Where the floating cable enters a pool robot, a rigid support must carry a rubber boot and take the cable's side pull, up to 100 N when the owner hauls on it. Datum: the boot's axis on the robot's deck, x rearward, y to the right, heights up, in mm. The boot has a foot 18 across at height 29 and a bore 13 wide and 10.5 deep; its top is at height 81. The 9.5 cable comes down on this axis and must leave rearward, 17° to the left, toward a clamp at x 53 and height 5. It already has its plug, too big to thread through. Two posts for 3.5 screws end at height 7.5, at (4, −22) and (18, −24). The place is wet and chlorinated; 20,000 a year.

Side pull on a soft boot needs something stiff inside it, so this is a PP-GF30 moulding with a spigot 14 mm across and 10 mm high. The 13 mm bore stretches by 7.7% over it and grips. The soft boot bends, so the side pull acts somewhere between the spigot's tip and the boot's top, 42 mm higher: 100 N puts 1 to 5.2 N m on the spigot's root. At the upper end the slotted root would see about 70 MPa, close to the strength of PP-GF30, so this must be tested with the boot and cable in place.

The finished cable can't be threaded, so the bore is open along one side, in the direction in which the cable leaves. The slot is 8.9 mm wide low down, less than the cable, which snaps in and stays. Below, the bore closes to a cone and the cable bends away through the slot.

A column flares from a narrow foot on the deck to the boot's 18 mm seat. Beside it a tray with a 3 mm floor and 2.5 mm walls lies on the two posts and takes the screws, and its deep walls carry the bending from the column to them.

CAD program (build123d, mm):

```python
"""Boot socket."""

import math
from functools import cache
from build123d import *
from build123d.topology import SkipClean

WALL = 2.5
DRAFT = 0.7
BOOT_X = -184
BOOT_Y = 117
BOOT_R = 9.7
CABLE_D = 9.5
BOOT_FOOT = 120
SPIGOT_R = 7
SPIGOT_L = 10
BOOT_SCREWS, BOOT_SEAT, CABLE_TURN = [(-180, 95), (-166, 93)], 98.5, -17
SOCKET_TRAY = [(-2.6, -2, 1), (-2.6, -29), (25, -31), (25, -15), (4, -5, 1)]  # about the boot
TUB_WALL = 3
HOOD_Z = 88
UP, DOWN = (0, 0, 1), (0, 0, -1)


def tan(angle):
    return math.tan(math.radians(angle))


def peg(at, way, r, length, draft=0.0):
    """A round feature from a point along a way; its radius falls by the draft."""
    plane = Plane(origin=at, z_dir=way)
    return Solid.make_cone(r, r - length * tan(draft), length, plane) if draft else Solid.make_cylinder(r, length, plane)


def rect(x0, x1, y0, y1):
    return [(x0, y0), (x1, y0), (x1, y1), (x0, y1)]


def outline(points, r=0.0, grow=0.0, z=0.0):
    """A polygon moved outward by grow, with corners of radius r; a point may carry a radius of its own."""
    spots = [Vector(p[0], p[1], z) for p in points]
    hand = math.copysign(1, sum(a.X * b.Y - a.Y * b.X for a, b in zip(spots, spots[1:] + spots[:1])))
    corners = []
    for k, p in enumerate(spots):
        a, b = (p - spots[k - 1]).normalized(), (spots[(k + 1) % len(spots)] - p).normalized()
        p += Vector(a.Y + b.Y, -a.X - b.X) * (hand * grow / (1 + a.dot(b)))
        radius = points[k][2] if len(points[k]) > 2 else r
        if radius:
            radius = max(radius + grow * math.copysign(1, hand * a.cross(b).Z), 0.5)
        half = math.acos(a.dot(b)) / 2
        run = radius * math.tan(half)
        corners.append((p - a * run, p + (b - a).normalized() * radius * (1 / math.cos(half) - 1), p + b * run))
    edges = []
    for k, (start, middle, end) in enumerate(corners):
        if (end - start).length > 1e-6:
            edges.append(Edge.make_three_point_arc(start, middle, end))
        edges.append(Edge.make_line(end, corners[(k + 1) % len(corners)][0]))
    return Wire(edges)


def prism(points, z0, z1, draft=0.0, r=0.0, grow=0.0, on=Plane.XY):
    """An outline at z0 drawn to z1, leaning in by the draft."""
    foot = outline(points, r, grow, z0)
    if draft:
        return on.location * Solid.make_loft([foot, outline(points, r, grow - abs(z1 - z0) * tan(draft), z1)], ruled=True)
    return on.location * Solid.extrude(Face(foot), (0, 0, z1 - z0))


def turned(points):
    """A profile of (radius, z) turned about z."""
    return Solid.revolve(Plane.XZ.location * Face(outline(points)), 360, Axis.Z)


def one(shape):
    """The body that a chain of cuts leaves."""
    solids = [s for item in shape for s in item.solids()] if isinstance(shape, list) else shape.solids()
    return solids[0] if len(solids) == 1 else Compound(solids)


def cut(shape, *tools):
    with SkipClean():
        return one(shape.cut(*tools))


def socket_hollows(grow=0.0):
    """The cable's bore, the slot by which it is snapped in and bends away, and the tray for the screws."""
    r, top, floor = CABLE_D / 2 + 0.1, BOOT_FOOT + SPIGOT_L + 1, BOOT_SEAT + TUB_WALL
    bore = turned([(0, 95 - grow), (2 + grow, 95 - grow), (r + grow, 104), (r + 0.3 + grow, top), (0, top)])
    slot = Rot(0, 0, CABLE_TURN) * prism(rect(0, 12, 0.4 - r, r - 0.4), 98, top, -0.55)
    tray = cut(prism(SOCKET_TRAY, BOOT_FOOT, floor - grow, DRAFT, r=5, grow=grow - WALL), peg((0, 0, BOOT_FOOT), DOWN, BOOT_R - 0.6 - grow, 25, -DRAFT))
    return [bore, slot, tray]


@cache
def make_boot_socket():
    """It stands on the robot's deck, which lies at z = 91 here, and takes the cable's side pull; x and y are from the boot's axis."""
    foot, r = HOOD_Z + TUB_WALL, BOOT_R - 0.7
    with BuildPart() as socket:
        add(turned([(0, foot), (3, foot), (6.6, 99, 12), (r - 0.5, 111, 30), (r, BOOT_FOOT), (SPIGOT_R, BOOT_FOOT), (SPIGOT_R - 0.1, BOOT_FOOT + SPIGOT_L - 1), (SPIGOT_R - 0.8, BOOT_FOOT + SPIGOT_L), (0, BOOT_FOOT + SPIGOT_L)]))
        add(prism(SOCKET_TRAY, BOOT_FOOT, BOOT_SEAT, DRAFT, r=5))
        add([*socket_hollows(), *[peg((x - BOOT_X, y - BOOT_Y, BOOT_SEAT), UP, 1.9, TUB_WALL) for x, y in BOOT_SCREWS]], mode=Mode.SUBTRACT)
    return socket.part


result = make_boot_socket()
```
